A cable enters the back of an underwater lamp housing, and I need the piece that seals it there.

The cable's round sheath varies from 5.7 to 7.4 mm, 6.4 mm as a rule. The seat in the housing is a taper, 11.2 mm across at its inner mouth and 9 mm at the bottom, 8 mm deep. Beyond it the cable leaves through a 7.8 mm hole.

At assembly the piece is slid on the cable, and a clamp on the sheath draws it into the taper with about 60 N. Liquid epoxy is then poured on top and must not run out. The clamp and splices sit right behind the piece, under a few millimetres of resin, so it should not stand far out of its seat.

It stays under 1.5 m of pond water for years. Number needed: 50,000 a year.

Rubber changes shape but hardly its volume, so the bush must be smaller than the room left round the cable. That room is about 386 mm³ with a 6.4 mm cable. The bush holds about 308 mm³, so it fills 80% and can lengthen as it is squeezed.

It is 4.5 mm long, in a seat 8 mm deep. The outside follows the seat's taper but is 0.1 mm larger a side, 11.4 mm at the wide end. The 5.4 mm bore grips even the thinnest sheath, and drawing the bush in closes it further.

On a 7.4 mm cable the room shrinks to about 299 mm³, a little less than the rubber. The bush then stands proud and lifts the clamp, so that size must be tried before the resin's depth is settled.

EPDM lasts for years in water. The shape is a plain tapered ring, moulded round a core pin.

The part in FreeCAD (millimetres):

```python
"""Gland bush."""

import FreeCAD as App
import Part
from FreeCAD import Vector

SEAT_R = (4.5, 5.6)
SEAT_L = 8
BUSH_L, BUSH_BORE, BUSH_SQUEEZE = 4.5, 5.4, 0.1  # free sizes; the taper closes the bush on the sheath, and it lengthens into the room below

bore, top = BUSH_BORE / 2, SEAT_R[1] + BUSH_SQUEEZE
tip = top - (SEAT_R[1] - SEAT_R[0]) * BUSH_L / SEAT_L
base = Vector(0, 0, -BUSH_L)
bush = Part.makeCone(tip, top, BUSH_L, base).cut(Part.makeCylinder(bore, BUSH_L, base))

result = bush
Part.show(result)
```
